- First reduction in a hobby gearmotor: turns the drive through a right angle at 3.2 to 1, then drives the next gear at 3 to 1.
- Datum: its axis, a fixed 2 mm steel pin, at the height of the motor's axis (z = 0).
- Motor pinion: 10 teeth, module 0.5, shift 0.3, 6.2 mm over the tips, lying 6.2 to 10.2 from the pin. Its 2 mm shaft runs on to 4.3 from the pin.
- Next gear: 36 teeth, module 0.5, shift -0.3, on a parallel axis 12 away, from z = -1 to 1.1.
- A 5 mm shaft sleeve turns on that second axis below z = -1.2.
- Runs on a case boss at z = -4.8; another gear starts at z = 3.4.
- 3,000 rpm, 0.0063 N m at stall, greased.
- 80,000 a year, fitted without shimming.

Face teeth and spur teeth in one piece are awkward to cut but simple to mould. Acetal runs well on greased steel, so the gear needs no bush.

The ratios give 32 face teeth and a 12-tooth pinion. The face teeth stand between radii 7.8 and 8.8 mm, inside the motor pinion's length with 1.4 mm or more to spare at each end. The disc's radius of 8.9 mm clears the neighbouring sleeve by 0.6 mm.

With no shimming, the mesh depends on how little the gear tilts. The hub therefore uses almost all the height there is, 8.1 mm from the boss to 0.1 mm under the gear that starts at z = 3.4. With 0.1 mm of play on the pin, the rim rocks by about 0.1 mm.

The face teeth's roots lie 0.2 mm below the motor pinion's tips. The spur pinion runs up to z = 1.4 and covers the next gear's full width.

The part in build123d (millimetres):

```python
"""Crown gear. Its back runs on the base's boss, and its long hub lets the rim rock by 0.1 only: the contact ratio stays over 1.1."""

import math
from build123d import *

UP = (Align.CENTER, Align.CENTER, Align.MIN)
PIN_D = 2
CROWN_SEAT = 4.8
GEAR_PLAY = 0.1
FLOAT = 0.1
LEAD_IN = 0.3
MODULE, PRESSURE_ANGLE, BACKLASH, ROOT_ROUND = 0.5, math.radians(20), 0.07, 0.1
MOTOR_TEETH, CROWN_TEETH = 10, 32
SMALL_TEETH = 12
MOTOR_FORM = (0.3, 0.9, 1.4)
SMALL_FORM = (0.3, 1, 1.55)
CROWN_R, CROWN_ROOT, CROWN_TIP, CROWN_FACE, CROWN_PINION_TOP = 8.9, -3.3, -2.1, (7.8, 8.8), 1.4
THIRD_Z = (3.4, 4.8)
HUB_R = 2.1


def polar(radius, angle):
    return radius * math.cos(angle), radius * math.sin(angle)


def outline(points):
    with BuildSketch() as sketch:
        with BuildLine():
            Polyline(*points, close=True)
        make_face()
    return sketch.sketch


def turned(points):
    """The solid of an outline of (radius, z) about z."""
    with BuildPart() as solid:
        revolve(Plane.XZ * outline(points), Axis.Z)
    return solid.part


def half_tooth(teeth, shift, radius):
    """Half the angle that an involute tooth spans at that radius."""
    pitch_r = MODULE * teeth / 2
    pressure = math.acos(min(1, pitch_r * math.cos(PRESSURE_ANGLE) / radius))
    thickness = MODULE * (math.pi / 2 + 2 * shift * math.tan(PRESSURE_ANGLE)) - BACKLASH
    return thickness / (2 * pitch_r) + math.tan(PRESSURE_ANGLE) - PRESSURE_ANGLE - math.tan(pressure) + pressure


def gear_outline(teeth, form, z):
    """A spur gear at height z, with a tooth on +x."""
    shift, addendum, dedendum = form
    pitch_r = MODULE * teeth / 2
    tip, root = pitch_r + MODULE * (addendum + shift), pitch_r - MODULE * (dedendum - shift)
    heel, foot = root + ROOT_ROUND, pitch_r * math.cos(PRESSURE_ANGLE)
    flank = [(r, half_tooth(teeth, shift, r)) for r in (foot, (foot + tip) / 2, tip)]
    step, span = 2 * math.pi / teeth, flank[0][1]
    with BuildSketch(Plane.XY.offset(z)) as gear:
        with BuildLine():
            for middle in (k * step for k in range(teeth)):
                for way in (-1, 1):
                    ThreePointArc(*[polar(r, middle + way * angle) for r, angle in flank])
                    Line(polar(heel, middle + way * span), polar(foot, middle + way * span))
                Line(polar(tip, middle - flank[2][1]), polar(tip, middle + flank[2][1]))
                ThreePointArc(polar(heel, middle + span), polar(root, middle + step / 2), polar(heel, middle + step - span))
        make_face()
    return gear.sketch


def crown_section(radius):
    """A face tooth across its radius: the rack that the motor pinion rolls on there."""
    rolling = radius * MOTOR_TEETH / CROWN_TEETH
    lean = math.tan(math.acos(MODULE * MOTOR_TEETH / 2 * math.cos(PRESSURE_ANGLE) / rolling))
    half = math.pi * radius / CROWN_TEETH - rolling * half_tooth(MOTOR_TEETH, MOTOR_FORM[0], rolling) - BACKLASH
    root, tip = (half - (z + rolling) * lean for z in (CROWN_ROOT, CROWN_TIP))
    return Plane.YZ.offset(radius) * outline([(-root, CROWN_ROOT), (root, CROWN_ROOT), (tip, CROWN_TIP), (-tip, CROWN_TIP)])


def bore(diameter, low, high):
    """A hole with a lead-in at its lower end."""
    return turned([(0, low), (diameter / 2 + LEAD_IN, low), (diameter / 2, low + LEAD_IN), (diameter / 2, high), (0, high)])


top = THIRD_Z[0] - FLOAT
with BuildPart() as tooth:
    loft([crown_section(radius) for radius in CROWN_FACE], ruled=True)
with BuildPart() as gear:
    with Locations((0, 0, -CROWN_SEAT)):
        Cylinder(CROWN_R, CROWN_SEAT + CROWN_ROOT, align=UP)
        Cylinder(HUB_R, CROWN_SEAT + top, align=UP)
    with PolarLocations(0, CROWN_TEETH):
        add(tooth.part)
    extrude(gear_outline(SMALL_TEETH, SMALL_FORM, CROWN_ROOT), CROWN_PINION_TOP - CROWN_ROOT)
    add(bore(PIN_D + GEAR_PLAY, -CROWN_SEAT, top), mode=Mode.SUBTRACT)

result = gear.part
```
